- Closes a gap in a machine guard beside a conveyor stand, so that no arm can reach through. One is needed at each side.
- Datum: the conveyor's centre line; heights from the floor.
- Next to the centre is a sheet apron. Its side flanges are upright, 60 mm deep through the guard, with their outer faces 106 mm from the centre line.
- Outward stand the guard's posts, their near faces at 211 mm on one side and 225 mm on the other. They must stay free, as stand and posts are set up separately.
- Above lies a stand beam, underside at 515 mm. The apron's lower edge is at 100 mm.
- No gap beside a post may exceed 25 mm.
- Load: a kick. 80 a year.

One shape should serve both sides. A leg 98 mm wide ends at 204 mm from the centre line, which leaves 7 mm to the nearer post and 21 mm to the farther. Both are under the limit, and the posts can still be set up beside the stand.

The piece is an L of 2 mm DC01 sheet, laser-cut with one bend. Its second leg is 60 mm wide and lies flat on the apron's flange, where it is welded. The fold also stiffens the free leg against a kick.

The height is 415 mm, from the apron's lower edge to the beam's underside. The L has no holes and is the same from either end, so for the other side it is simply turned over; no left and right versions are needed. Its cut edges are broken by 0.3 mm, since cleaners' hands pass here.

CAD program (CadQuery, mm):

```python
"""Apron wing. Closes the guard between a cross belt's apron and the post beside it, under the stand's beam.
y = 0 is the face that lies on the apron's flange, 106 mm from the conveyor's centre line, and y points outward; z = 0 is at half height, 307.5 mm above the floor."""

import cadquery as cq

CROSS_BEAM = 545
STAND_TUBE = 60
APRON_T, APRON_FLANGE, APRON_LOW, APRON_WING = 2, 60, 100, 98  # closes the guard under a belt: no gap round it is over 180 mm, ISO 13857
EDGE_BREAK = 0.3  # on cut edges that a hand meets; blanks that are too large to tumble are brushed on both sides


def bend_radius(t):
    return t if t < 8 else 1.5 * t


def break_edges(sheet, t, size):
    """Chamfers a sheet's cut edges on both sides."""
    return sheet.faces(">X or >Y or |Z").edges().filter(lambda e: e.Length() > 1.1 * t).chamfer(size)


t, high = APRON_T, CROSS_BEAM - STAND_TUBE / 2 - APRON_LOW
outer = bend_radius(t) + t

part = (
    cq.Workplane("XY", origin=(0, 0, -high / 2))
    .moveTo(0, APRON_WING)
    .lineTo(0, outer)
    .tangentArcPoint((outer, 0), relative=False)
    .lineTo(APRON_FLANGE, 0)
    .lineTo(APRON_FLANGE, t)
    .lineTo(outer, t)
    .tangentArcPoint((t, outer), relative=False)
    .lineTo(t, APRON_WING)
    .close()
    .extrude(high)
)

result = break_edges(part, t, EDGE_BREAK)
```
